High voltage parts on a circuit board are to be buried in liquid resin that then sets. Something has to keep the resin in place. Positions are in mm from the board's centre.

Parts to enclose, length x width:
- 4.1 x 1.8, along x at (5.8, 17.2), along y at (8.8, 13.2), (17.3, 16.8) and (17.3, 9.2)
- 3.9 x 1.8, along x at (13, 19), (13, 15.5), (13, 11) and (13, 7.8)
- 7.2 x 3.4, along x at (11.8, 4) and (7.6, 0)
- 5.9 x 2.7, along x at (7, −4.5) and (12.6, −7.7)

The tallest stands 1.7 mm and wants about 1 mm of resin over it.

Keep clear of:
- a 2 mm contact at (0, 0)
- an 11.8 mm hole at (0, 7.8)
- a slot 4.4 mm wide with round ends, centred at (−4.7, −2.7) and (−0.5, −5.4)
- 5.5 mm hexagon spacers at (20.1, −3.9) and (0, 23.5)
- a cable socket filling x below 7.8, y below −10.8
- the board's edge, radius 28.5

The piece is bonded down, must resist flame, and is made 5,000 times a year.

A bead of thick paste could dam the resin, but it would be drawn by hand on every board and could creep into the neighbouring hole. A moulded fence is the same each time, and flame-retardant PC-ABS insulates and bonds well.

The outline follows the parts and bends inwards round the 11.8 mm hole and the spacer on the right. It has twelve corners, all rounded to 1 mm so that resin flows into them. The closest passages are about 0.2 mm beside the hole and about 0.2 mm beside that spacer, if a corner of its hexagon points at the frame, so the frame must be placed in a jig.

Inside, the tightest place is at the slanting wall from (6.2, 4.85) to (2.2, 1.85), which passes between the 11.8 mm hole and a corner of the 7.2 x 3.4 part at (7.6, 0). Only 0.25 mm lower in y, the wall would touch that corner, with no gap at all. Where it stands, it leaves about 0.2 mm to the part and as much to the hole.

The wall is 1 mm thick and 3 mm high. Resin poured to 2.7 mm covers the tallest part by 1 mm and stays 0.3 mm below the rim. The frame has no floor, because the board is the floor. Being so low, it leaves a straight-opening tool without draft.

The part in CadQuery (millimetres):

```python
"""Potting frame."""

import cadquery as cq

FRAME_H = 3
FRAME_T = 1
FRAME = [(2.2, -9.7), (18, -11.5), (15.8, 1), (21.5, 1), (21.5, 17.5), (16.5, 22.5), (6, 22.5), (2, 18.8), (2, 14.2), (6.2, 11.2), (6.2, 4.85), (2.2, 1.85)]


def frame_form(inset=0, height=FRAME_H):
    outline = cq.Workplane("XY").polyline(FRAME).close()
    if inset:
        outline = outline.offset2D(-inset, "intersection")
    return outline.extrude(height).edges("|Z").fillet(FRAME_T)


frame = frame_form().cut(frame_form(FRAME_T))

result = frame
```
